Please design the hub between a wheel reducer and its moulded-on tyre. Measure z from the reducer's output flange, positive outward.

The flange is 40 mm across, with a 20 mm pilot standing 4 mm proud and eight M5 threads on a 31.5 mm circle. Behind it the reducer's 64 mm nose reaches from z = −33 to −6, and a fixed lever arm has its face at z = −33. The tyre has a bore of 134 mm and lies from z = −29 to +11. Nothing should stand out past the tyre.

The wheel carries about 390 N and 14.5 Nm at peak, at up to 510 rpm, with knocks from floor joints. It must be light, because it is unsprung. Needed: 1,200 a year, for dry indoor floors.

The tyre's middle lies 9 mm inboard of the flange, which keeps the reducer bearings' overhang short. The hub therefore has to be a dish that reaches back over the reducer's nose.

It is turned from 6061 in two set-ups. A 6 mm web bolts to the flange, and a 5 mm rim runs back to z = −29, 4 mm short of the lever arm. The inside is 124 mm across and clears the 64 mm nose easily; metal there would only add unsprung mass.

A 20 mm bore centres on the pilot. Eight M5 screws share 14.5/0.01575 = 920 N at peak, 115 N each, which friction carries. Their 5 mm heads stand on the web from z = 6 to 11 and end level with the rim's edge. The bolt holes are drilled in a jig.

The part in build123d (millimetres):

```python
"""Wheel hub."""

import math
from collections import namedtuple
from build123d import *

WHEEL_D, WHEEL_X, TREAD = 150, (190, 230), 8
HUB_FACE = 219
HUB_WEB = 6
CLEARANCE = {3: 3.4, 4: 4.5, 5: 5.5, 6: 6.6}
CAP_HEAD = {3: 5.5, 4: 7, 5: 8.5, 6: 10}
STANDARD = {"Cap screw": "ISO4762", "Button screw": "ISO7380", "Sunk screw": "ISO10642"}
CAP, BUTTON, SUNK = STANDARD
X, Y, Z = Vector(1, 0, 0), Vector(0, 1, 0), Vector(0, 0, 1)
CUT = Mode.SUBTRACT


def facing(way, at=(0, 0, 0), x=None):
    """The place at `at` whose Z looks along `way`."""
    return Plane(at, x or (Y if abs(way.X) > 0.9 else X), way).location


class Screws(namedtuple("Screws", "kind d length grip seats")):
    """A set of like screws. grip: what they clamp; seats: where their heads bear."""

    def on(self, *places):
        return self._replace(seats=[place * seat for place in places for seat in self.seats])


def screws(kind, d, length, grip, way, points):
    return Screws(kind, d, length, grip, [facing(way, point) for point in points])


def ring(circle, z, count=4, first=45):
    turns = [math.radians(first + 360 * k / count) for k in range(count)]
    return [(circle / 2 * math.cos(t), circle / 2 * math.sin(t), z) for t in turns]


HUB_SCREWS = screws(CAP, 5, 14, HUB_WEB, Z, ring(31.5, HUB_WEB, 8, 0))


def outline(corners, grow=0):
    """A flat face through corners (u, v) or (u, v, radius), grown all round by `grow`."""
    points = [Vector(*c[:2]) for c in corners]
    sense = math.copysign(1, sum(p.cross(q).Z for p, q in zip(points, points[1:] + points[:1])))
    runs = []
    for k, corner in enumerate(corners):
        back, on = ((points[(k + step) % len(points)] - points[k]).normalized() for step in (-1, 1))
        half, middle = math.acos(back.dot(on)) / 2, (back + on).normalized()
        out = grow * math.copysign(1, on.cross(back).Z * sense)
        tip = points[k] - middle * (out / math.sin(half))
        r = max(corner[2] + out, 0.3) if len(corner) > 2 else 0
        runs.append((tip + back * (r / math.tan(half)), tip + middle * (r / math.sin(half) - r), tip + on * (r / math.tan(half))))
    edges = []
    for run, after in zip(runs, runs[1:] + runs[:1]):
        if (run[0] - run[2]).length > 1e-6:
            edges.append(Edge.make_three_point_arc(*run))
        if (run[2] - after[0]).length > 1e-6:
            edges.append(Edge.make_line(run[2], after[0]))
    return Face(Wire(edges))


def turned(profile, at=Location(), mode=Mode.ADD):
    """Revolves corners (r, z) about the Z of a place."""
    revolve(at * (Plane.XZ * outline(profile)), Axis(at.position, Plane(at).z_dir), mode=mode)


def stepped(*steps):
    """Corners (r, z) of a solid round piece, from steps (diameter, from, to)."""
    return [(0, steps[0][1]), *((d / 2, z) for d, *ends in steps for z in ends), (0, steps[-1][2])]


def bore_all(profile, places):
    tool = Solid.revolve(Plane.XZ * outline(profile), 360, Axis.Z)
    add([tool.moved(place) for place in places], mode=CUT)


def clear(these, sunk=0, through=0):
    """Clearance holes, with their countersinks or counterbores."""
    r, deep, head = CLEARANCE[these.d] / 2, through or these.grip, 1.12 * these.d + 0.05
    if these.kind == SUNK:
        bore_all([(0, -deep), (r, -deep), (r, r - head), (head, 0), (0, 0)], these.seats)
    elif sunk:
        bore_all(stepped((2 * r, -deep, 0), (CAP_HEAD[these.d] + 1, 0, sunk)), these.seats)
    else:
        bore_all(stepped((2 * r, -deep, 0)), these.seats)


RIM, RIM_Z = WHEEL_D / 2 - TREAD, [x - HUB_FACE for x in WHEEL_X]
WHEEL_HUB = [(10, 0), (RIM - 8, 0), (RIM - 5, -3), (RIM - 5, RIM_Z[0] + 1), (RIM - 4, RIM_Z[0]), (RIM, RIM_Z[0]), (RIM, RIM_Z[1]), (RIM - 5, RIM_Z[1]),
             (RIM - 10, HUB_WEB), (10, HUB_WEB)]

with BuildPart() as part:
    turned(WHEEL_HUB)
    clear(HUB_SCREWS)

result = part.part
```
